In a robot's shoulder an 85 × 100 × 9 mm lip seal, fixed in the outer fork, must run on something harder than the aluminium stub of Ø79.99 mm that turns inside it at up to 50 rpm. Measured from the inner link's face, the seal lies from 6 to 15 mm. Beyond it sits a ball bearing of 80 mm bore, which must not touch the seal. The stub's six screws clamp the bearing's inner ring, this part and the link's face together with about 12 kN. The part is pushed into the fitted seal from outside, link end first. Splashes reach it; 400 are needed a year.

This is a ring that serves as track and spacer at once. Its outside is Ø85 mm for the seal, its bore Ø80.02 mm to slip over the stub, which leaves a 2.5 mm wall. At 15.5 mm long it carries the bearing 0.5 mm clear of the seal.

The link end has a cone, from Ø83 to Ø85 mm over 3 mm, that opens the lip instead of folding it. The end face still has about 300 mm², so the clamping force presses 40 MPa on the aluminium link.

Stainless 420 hardens and stands splashes. The ring is turned from tube, hardened, then ground on all four faces: the ends because they square up the bearing, the track by plunging, since a spiral from a travelling wheel would pump grease past the lip.

CAD program (build123d, mm):

```python
"""Large seal race."""

import math
from functools import cache
from typing import NamedTuple
from build123d import *

LEAD_IN = 0.5
FORK_GAP = 3  # between a fork's raw cheek and the machined end of the link in it


def polar(r, angle, centre=(0, 0)):
    return centre[0] + r * math.cos(math.radians(angle)), centre[1] + r * math.sin(math.radians(angle))


def bolt_circle(d, count, start=0, centre=(0, 0)):
    return [polar(d / 2, start + 360 * k / count, centre) for k in range(count)]


def bearing_of(a, b):
    return math.degrees(math.atan2(b[1] - a[1], b[0] - a[0]))


def toward(a, b, distance):
    return polar(distance, bearing_of(a, b), a)


class Support(NamedTuple):
    """The far side of a fork: a hollow stub, a seal on its race and a floating ball bearing. z outward from the inner link's face.
    The stub's collar clamps inner ring and race against that face; its pilot stops short of any floor. The harness is tied on +x."""
    seat: float
    pilot: float  # in the inner link
    outer: float
    width: float
    race: float
    seal: float
    ledge: float  # bore of the shoulder on which the seal stops
    bore: float
    circle: float  # of its six M3 screws
    sunk: float  # their heads, where the harness sweeps over them
    grams: tuple  # inner ring, outer ring, seal

    @property
    def race_length(self):
        return SEAL_LEDGE + self.seal + 0.5

    @property
    def holes(self):
        return bolt_circle(self.circle, 6, 30)

    @property
    def bracket(self):
        return self.circle / 2 - 0.3, 0


SEAL_LEDGE, RACE_CONE = FORK_GAP + 3, (1, 3)
LARGE_STUB = Support(80, 66, 100, 10, 85, 9, 96, 63, 72, 3.2, (62, 89, 32))


def across(y):
    """The plane at y, in which a side view (x, z) is drawn."""
    return Plane.XZ.offset(-y)


def along(x):
    """The plane at x, in which an end view (y, z) is drawn."""
    return Plane.YZ.offset(x)


def level(z):
    return Plane.XY.offset(z)


def outline(start, *steps):
    """A closed outline. A step is a corner, a pair [on the way, end] for an arc, or a longer list for a spline."""
    edges, here = [], start
    for step in (*steps, start):
        if not isinstance(step, list):
            if math.dist(here, step) > 1e-6:
                edges.append(Edge.make_line(here, step))
            here = step
            continue
        edges.append(Edge.make_three_point_arc(here, *step) if len(step) == 2 else Edge.make_spline([Vector(p) for p in (here, *step)]))
        here = step[-1]
    return Face(Wire(edges))


def rounded(face, radius):
    return face.fillet_2d(radius, face.vertices())


def panel(u0, u1, v0, v1, radius=0):
    face = outline((u0, v0), (u1, v0), (u1, v1), (u0, v1))
    return rounded(face, radius) if radius else face


def prism(plane, face, a, b):
    """The outline from a to b along the axis that plane() stands on."""
    return Solid.extrude(plane(a) * face, plane(b).origin - plane(a).origin)


def post(plane, centre, radius, a, b, tip=None):
    """A round boss from a to b, tapering to the radius tip."""
    start = plane(a).from_local_coords(centre)
    base = Plane(start, z_dir=plane(b).origin - plane(a).origin)
    return Solid.make_cone(radius, tip, abs(b - a), base) if tip else Solid.make_cylinder(radius, abs(b - a), base)


def slot(a, b, width):
    way, r = bearing_of(a, b), width / 2
    return outline(polar(r, way + 90, a), [polar(r, way + 180, a), polar(r, way - 90, a)], polar(r, way - 90, b), [polar(r, way, b), polar(r, way + 90, b)])


def chamfered(corners):
    """A profile's corners; a third number breaks that corner by so much."""
    points = []
    for before, corner, after in zip(corners[-1:] + corners, corners, corners[1:] + corners[:1]):
        points += [toward(corner[:2], other, corner[2]) for other in (before, after)] if len(corner) == 3 else [corner]
    return points


PLANES = {"X": along, "Y": across, "Z": level}


def cutters(cut):
    """The metal that a Cut takes away."""
    plane, out = PLANES[cut.side[1]], 1 if cut.side[0] == "+" else -1
    mouth, r = cut.mouth + out * 0.3, cut.d / 2
    if cut.kind in ("face", "pocket"):
        (u0, v0), (u1, v1) = cut.spots
        return [prism(plane, panel(u0, u1, v0, v1, r), mouth, cut.floor)]
    if cut.kind in ("slot", "keyway"):
        return [prism(plane, slot(*cut.spots, cut.d), mouth, cut.floor)]
    if cut.kind == "collar":
        return [post(plane, cut.spots[0], cut.was / 2, mouth, cut.floor) - post(plane, cut.spots[0], r, mouth, cut.floor)]
    if cut.kind == "countersink":
        return [post(plane, spot, r + 0.3, mouth, cut.floor, r - abs(cut.mouth - cut.floor)) for spot in cut.spots]
    holes = [post(plane, spot, r, mouth, cut.floor) for spot in cut.spots]
    if cut.kind == "blind":
        holes = [hole + post(plane, spot, r, cut.floor, cut.floor - out * 0.6 * (r - 1), 1) for hole, spot in zip(holes, cut.spots)]
    if "seat" in cut.kind:
        holes = [hole + post(plane, spot, r + LEAD_IN + 0.3, mouth, cut.mouth - out * (LEAD_IN + 0.5), r - 0.5) for hole, spot in zip(holes, cut.spots)]
    return holes


def lathe_piece(profile, cuts=()):
    with BuildPart() as part:
        revolve(Plane.XZ * outline(*chamfered(profile)), axis=Axis.Z)
        for cut in cuts:
            add(cutters(cut), mode=Mode.SUBTRACT)
    return part.part


RACE_PLAY = 0.02


def race_profile(support, stock=0):
    """The hardened ring on which the lip seal runs, with a cone that opens the lip; stock: what is left on each face for grinding."""
    bore, outer, top, (drop, run) = (support.seat + RACE_PLAY) / 2 - stock, support.race / 2 + stock, support.race_length + stock, RACE_CONE
    edge = 0.3 + 2 * stock
    return [(bore, -stock, edge), (support.race / 2 - drop - stock * drop / run, -stock), (outer, run + stock * run / drop), (outer, top, edge), (bore, top, edge)]


@cache
def make_large_seal_race():
    return lathe_piece(race_profile(LARGE_STUB))


result = make_large_seal_race()
```
